- Holds a drone's pilot camera and covers the front of its roof plate.
- Datum: on the plate's upper face, midway between two M4 standoffs at x = ±23; y forward.
- Plate: 2 mm thick, front edge at y = 6. A fork 26.4 mm wide is open to the front from y = -9, with 5 mm radii in its rear corners.
- Camera: 9 g, 19 mm wide. Its pivot lies at y = 6, 26 mm below the datum. Each side has an M2 thread at the pivot and another 6 mm below it. Its lens sees 165° and reaches 17 mm ahead of the pivot.
- Tilt: set by hand from level to 40° up, held by friction, with a stop at both ends.
- The battery's front face is at y = -40, starting 3.8 mm above the plate.
- Load: 24 g in a hard landing, so about 2 N from the camera; knocks in handling.
- Outdoors.
- 1,000 a year.

The camera sits below the plate while the screws are on top, so two cheeks hang from a hood through the plate's fork. Hood and cheeks are one moulding in glass-filled nylon.

The cheeks are about 3 mm thick and stand about 19 mm apart, with 0.5° of draft. Each has a 2.4 mm hole for the pivot and a curved slot, 6 mm below it, for the second screw. The slot's ends stop the camera at 0 and 40°, and the screws clamp it between. Side slides in the mould form these openings.

The cheeks' rear edge starts at y = -6 at the top, so that they pass the fork. From y = -8, their sharp rear outer corners would run about 0.25 mm into the radii of its rear corners; from -6 they clear them by 0.3 mm.

The hood is 8 mm high, with a 2 mm roof and walls of 1.7 to 2 mm. It is 60 mm wide at the rear and tapers to 26 at the tip. At the standoffs it is 46 mm wide, so its edges run through the screws, and their ears stand half outside it. Its rear edge at y = -34 stays 6 mm clear of the battery. It has a 12 x 8 mm window in its roof.

The hood ends at y = 16. A tip at y = 23, as far forward as the level lens, would stand in the picture when the camera is tilted up to 40°: it would then lie 35° above the lens's axis, and such a lens sees at least 40° upward. At y = 16 the edge lies about 61° above that axis, and the hood's front wall runs into the cheeks with no slit between them. The price is that the level lens stands 7 mm ahead of the hood, open to a knock from the front.

Under each screw an ear 4 mm high takes a pressed-in steel sleeve, so that the nylon does not creep. A well above it lets the screw in.

The part in build123d (millimetres):

```python
"""Nose mount. One tapered hood on the nose of the top plate; its two cheeks hang down through the plate's fork and hold the camera. Its origin lies between its screws, on the plate; y and z in the constants count from the drone's middle and from the ground."""

import math
from build123d import *

BELLY_Z = 111
BOTTOM_T, CLAMP_T, TOP_T = 3, 2, 2  # sheet thicknesses
ARM_W = 20
BAY_H = 35  # electronics bay
ARM_Z = BELLY_Z + BOTTOM_T
MOTOR_Z = ARM_Z + ARM_W
DECK_Z = MOTOR_Z + CLAMP_T
TOP_Z = DECK_Z + BAY_H
ROOF_Z = TOP_Z + TOP_T
M2_CLEAR = 2.4
LIMITER_D, LIMITER_L, LIMITER_PRESS = 6, 4, 0.05  # steel sleeves take a screw's preload through a moulding
NOSE_HALF = 29
NOSE_POST = (23, 116)
DRAFT = 1.5
MOUNT_WALL = 3
CAMERA_W = 19
CAMERA_Y = 122
CAMERA_Z = 147
CAMERA_RANGE = 40
CAMERA_LOCK = 6  # from the pivot down to the screw that runs in the cheek's slot
CHEEK_Y, CHEEK_Z, CHEEK_DRAFT = ((110, 131), (116, 130)), 136, 0.5  # a cheek's length at top and bottom, clear of the radii in the plate's fork, and its lower edge
NOSE_PLAN, NOSE_CROWN = [(13.2, 132), (30, 104), (30, 82)], [(10.4, 129), (25, 103), (25, 82.5)]  # the hood's right half, at its rim and at its top; its front stays out of the picture at full tilt
NOSE_H, NOSE_WALL, NOSE_R, NOSE_EDGE, NOSE_EAR, NOSE_WELL, NOSE_WINDOW = 8, 2, 4, 2.2, 13, 9.4, (120.5, 12, 8)  # the window: y, width, length
ON_FLOOR = (Align.CENTER, Align.CENTER, Align.MIN)


def both_sides(points):
    return [(side * x, y) for x, y in points for side in (-1, 1)]


def symmetric(right_half, radius):
    """An outline from its right half, front to rear, with rounded corners."""
    with BuildSketch() as outline:
        Polygon(*[(-x, y) for x, y in right_half], *right_half[::-1], align=None)
        fillet(outline.vertices(), radius)
    return outline.sketch


def slope(angle):
    return math.tan(math.radians(angle))


def drafted(plan, z, height, draft, edge=0):
    """A plan at that level, raised with draft, and its top edge rounded."""
    with BuildPart(mode=Mode.PRIVATE) as lump:
        extrude(Pos(0, 0, z) * plan, height, dir=(0, 0, 1), taper=draft)
        if edge:
            fillet(lump.faces().sort_by(Axis.Z)[-1].edges(), edge)
    return lump.part


def pad(u_from, u_to, width, radius):
    """A rounded rectangle on the X axis."""
    with BuildSketch(mode=Mode.PRIVATE) as plan:
        with Locations(((u_from + u_to) / 2, 0)):
            RectangleRounded(u_to - u_from, width, radius)
    return plan.sketch


def nose_shell(wall=0):
    """The tapered hood, or the room inside it; z counts from the top plate."""
    def plan(half, z):
        outline = symmetric([(x, y - NOSE_POST[1]) for x, y in half], NOSE_R)
        return Pos(0, 0, z) * (offset(outline, -wall, mode=Mode.PRIVATE) if wall else outline)

    with BuildPart(mode=Mode.PRIVATE) as shell:
        loft([plan(NOSE_PLAN, 0), plan(NOSE_CROWN, NOSE_H)], ruled=True)
        if wall:
            split(bisect_by=Plane.XY.offset(NOSE_H - wall), keep=Keep.BOTTOM)
        fillet(shell.faces().sort_by(Axis.Z)[-1].edges(), NOSE_EDGE - wall / 2)
    return shell.part


def nose_body():
    """The outside of the hood, with an ear and a well for each of its two screws."""
    with BuildPart() as body:
        add(nose_shell())
        with Locations(*both_sides([(NOSE_POST[0], 0)])):
            Cone(NOSE_EAR / 2, NOSE_EAR / 2 - 0.3, LIMITER_L, align=ON_FLOOR)
            with Locations((0, 0, LIMITER_L)):
                Cone(NOSE_WELL / 2, NOSE_WELL / 2 + 0.5, NOSE_H, align=ON_FLOOR, mode=Mode.SUBTRACT)
    return body.part


def cheek_openings():
    """The pivot's hole and the slot of the lock screw, seen along X."""
    pivot, play = (CAMERA_Y - NOSE_POST[1], CAMERA_Z - ROOF_Z), math.degrees((M2_CLEAR - 2) / 2 / CAMERA_LOCK)
    with BuildLine(mode=Mode.PRIVATE) as lock_slot:
        CenterArc(pivot, CAMERA_LOCK, play - 90, CAMERA_RANGE - 2 * play)
    with BuildSketch(Plane.YZ, mode=Mode.PRIVATE) as openings:
        with Locations(pivot):
            Circle(M2_CLEAR / 2)
        SlotArc(lock_slot.line.edge(), M2_CLEAR)
    return openings.sketch


window_y, width, length = NOSE_WINDOW
with BuildPart() as room:
    add(nose_shell(NOSE_WALL))
    with Locations(*both_sides([(NOSE_POST[0], 0)])):
        Cone(NOSE_EAR / 2 - 0.2, NOSE_EAR / 2 + 0.2, NOSE_H, align=ON_FLOOR, mode=Mode.SUBTRACT)
with BuildPart() as cheeks:
    for z, (rear, front) in zip((ROOF_Z + NOSE_H, CHEEK_Z), CHEEK_Y):
        inner = CAMERA_W / 2 + (CAMERA_Z + CAMERA_W / 2 - z) * slope(CHEEK_DRAFT)
        outer = CAMERA_W / 2 + MOUNT_WALL + (z - CAMERA_Z + CAMERA_LOCK) * slope(CHEEK_DRAFT)
        with BuildSketch(Plane.XY.offset(z - ROOF_Z)):
            with Locations((inner, rear - NOSE_POST[1])):
                Rectangle(outer - inner, front - rear, align=(Align.MIN, Align.MIN))
    loft()
    fillet(cheeks.edges().filter_by(Axis.X).group_by(Axis.Z)[0], NOSE_R)
    mirror(about=Plane.YZ)
    extrude(cheek_openings(), NOSE_HALF, both=True, mode=Mode.SUBTRACT)
with BuildPart() as mount:
    add(nose_body())
    add(room.part - cheeks.part, mode=Mode.SUBTRACT)
    add(split(cheeks.part, Plane.XY, Keep.BOTTOM, mode=Mode.PRIVATE))
    add(drafted(Pos(0, window_y - NOSE_POST[1]) * pad(-width / 2, width / 2, length, 1), NOSE_H - 2 * NOSE_WALL, 2 * NOSE_WALL, 2 * DRAFT), mode=Mode.SUBTRACT)
    with Locations(*both_sides([(NOSE_POST[0], 0)])):
        Cylinder((LIMITER_D - LIMITER_PRESS) / 2, LIMITER_L, align=ON_FLOOR, mode=Mode.SUBTRACT)

result = mount.part
```
